An air bellows on the back of a finger needs an anchor at its closed end, standing on a strip of cloth.

The datum is on the bellows' axis, with y toward the fingertip. The bellows ends in a waist 5.5 mm across, which leads to a button 8 mm across and 3.5 mm long, from y = -1.9 to 1.6. Its folds, 17 mm across, start just behind y = -3.5. It is fitted from the side.

The cloth is 1 mm thick and 15 mm wide; its top lies 11.5 mm under the axis, and it ends in a half circle at y = 16. A second cloth is cemented beneath, so anything under the strip must be flat.

The bellows pushes forward with 12.7 N and pulls back with 10 N, at every stroke. Five per product makes 150,000 a year.

The push acts 11.5 mm above the cloth and tips the anchor forward with 146 N mm. On a foot ending at y = 5, a stud at y = 0 would be pulled with 29 N. So the foot runs on as a round toe to y = 12.5, which cuts that to about 12 N, and a second stud at 8.5 holds the toe down. A rib ties the toe to the front wall.

The part is injection moulded in ABS, which stakes well: two 3 mm studs go through the strip and end in flat heads, 7 mm across and 0.6 mm high.

The body is a round-topped arch with a pocket open to one side. In its rear wall, a slot with a 4.7 mm throat snaps over the 5.5 mm waist, and the button behind that wall takes the pull. The front is closed. Since the pocket opens sideways, the mould draws sideways; the faces taper by 0.6 degrees for it. The slot can't be drawn that way, as its 5.5 mm seat is 0.4 mm a side wider than its throat: a slide from the rear, along y, forms it. The front and rear walls are about 1.5 mm.

CAD program (CadQuery, mm):

```python
"""Tip cap."""

import math
import cadquery as cq

WAIST_D = 5.5
AXIS_H = 11.5
CLIP_W = 15
CLIP_L = 7
SOLE = 1.5
FOOT_LEAN = 9
HOUSING_L = 21
ROOF = 4.5
WAIST_THROAT = 4.7
CAP_L, CAP_WALL = 8.5, 1.4
TOE_Y, TOE_W = 12.5, 10  # the cap's foot runs on as a round toe
STUD_D = 3
HEAD_D = 7
HEAD_T = 0.6
CAP_STUDS = (0, 8.5)
STRIP_T = 1


def stud(cloth, staked):
    """It hangs from z = 0 through cloth this thick. As moulded it is longer by what its flat head takes."""
    head = (
        cq.Workplane("XY", origin=(0, 0, -cloth))
        .circle(HEAD_D / 2)
        .extrude(-HEAD_T)
        .faces("<Z")
        .edges()
        .fillet(0.5)
    )
    extra = 0 if staked else head.val().Volume() / (math.pi * STUD_D**2 / 4)
    shank = (
        cq.Workplane("XY", origin=(0, 0, 0.5))
        .circle(STUD_D / 2 + 0.03)
        .extrude(-0.5 - cloth - extra, taper=0.6)
    )
    return shank.union(head) if staked else shank


def half_width(z, lean=FOOT_LEAN):
    return CLIP_W / 2 / math.cos(math.radians(lean)) + z * math.tan(math.radians(lean))


def arch(lean):
    """The round-topped outline of the cap's body, seen along the bellows."""
    shoulder = -CLIP_W / 2 * math.sin(math.radians(lean))
    wide, narrow = half_width(shoulder, lean), half_width(-AXIS_H, lean)
    return (
        cq.Sketch()
        .segment((-narrow, -AXIS_H), (narrow, -AXIS_H))
        .segment((wide, shoulder))
        .arc((wide, shoulder), (0, CLIP_W / 2), (-wide, shoulder))
        .close()
        .assemble()
        .vertices("<Y")
        .fillet(1)
        .reset()
    )


def keyhole(seat, throat):
    """A round seat that opens toward +X through a flared throat."""
    lip = math.sqrt(seat**2 - throat**2) / 2
    return (
        cq.Sketch()
        .circle(seat / 2)
        .polygon([
            (lip - 1, -throat / 2 + 0.1),
            (CLIP_W, -throat / 2 - 1),
            (CLIP_W, throat / 2 + 1),
            (lip - 1, throat / 2 - 0.1),
            (lip - 1, -throat / 2 + 0.1),
        ])
        .clean()
    )


def slot(seat, throat, start, length):
    """A keyhole through a wall, from y = start on."""
    return (
        cq.Workplane("XZ", origin=(0, start, 0))
        .placeSketch(keyhole(seat, throat))
        .extrude(-length)
    )


def stool(rear, front, lean):
    """The arch from y = rear to y = front, drafted both ways across the bellows."""
    outline = cq.Workplane("XZ").placeSketch(arch(lean)).extrude(2 * HOUSING_L, both=True)
    return (
        cq.Workplane("YZ", origin=(0, rear, -AXIS_H))
        .rect(front - rear, AXIS_H + CLIP_W, centered=False)
        .extrude(CLIP_W, both=True, taper=0.6)
        .intersect(outline)
    )


def cap_body():
    return stool(-CLIP_L / 2, CAP_L - CLIP_L / 2, FOOT_LEAN)


def cap_pocket():
    """Open to one side: the room for the bellows' button."""
    width, height = CAP_L - 2 * CAP_WALL - 0.3, ROOF + AXIS_H - CAP_WALL - 0.2
    return (
        cq.Workplane("YZ", origin=(-ROOF + 0.2, (CAP_L - CLIP_L) / 2, ROOF - height / 2))
        .placeSketch(cq.Sketch().rect(width, height).vertices().fillet(0.8).reset())
        .extrude(CLIP_W, taper=-0.6)
    )


def cap_slot(length=2 * CAP_WALL):
    return slot(WAIST_D, WAIST_THROAT, CAP_WALL + 0.4 - CLIP_L / 2, -length)


def cap_toe():
    """A sole with a rib on it: with the second stud it keeps the cap from tipping under the bellows' thrust."""
    heel, top = CAP_L - CLIP_L / 2 - CAP_WALL / 2, SOLE - AXIS_H
    sole = (
        cq.Sketch()
        .polygon([(heel, -AXIS_H), (TOE_Y, -AXIS_H), (TOE_Y, top), (heel, top), (heel, -AXIS_H)])
        .vertices(">X")
        .fillet(0.7)
        .reset()
    )
    round_toe = (
        cq.Workplane("XY")
        .center(0, 0.1)
        .slot2D(2 * TOE_Y, TOE_W, 90)
        .extrude(-2 * AXIS_H)
    )
    rib = (
        cq.Workplane("YZ")
        .polyline([(heel, top - 0.5), (TOE_Y - 1, top - 0.5), (heel, 0)])
        .close()
        .extrude(CAP_WALL / 2, both=True)
    )
    return (
        cq.Workplane("YZ")
        .placeSketch(sole)
        .extrude(TOE_W, both=True, taper=0.6)
        .intersect(round_toe)
        .union(rib)
    )


staked = True

foot = stud(STRIP_T, staked)
part = cap_body().cut(cap_pocket()).cut(cap_slot()).union(cap_toe())
for y in CAP_STUDS:
    part = part.union(foot.translate((0, y, -AXIS_H)))

result = part
```
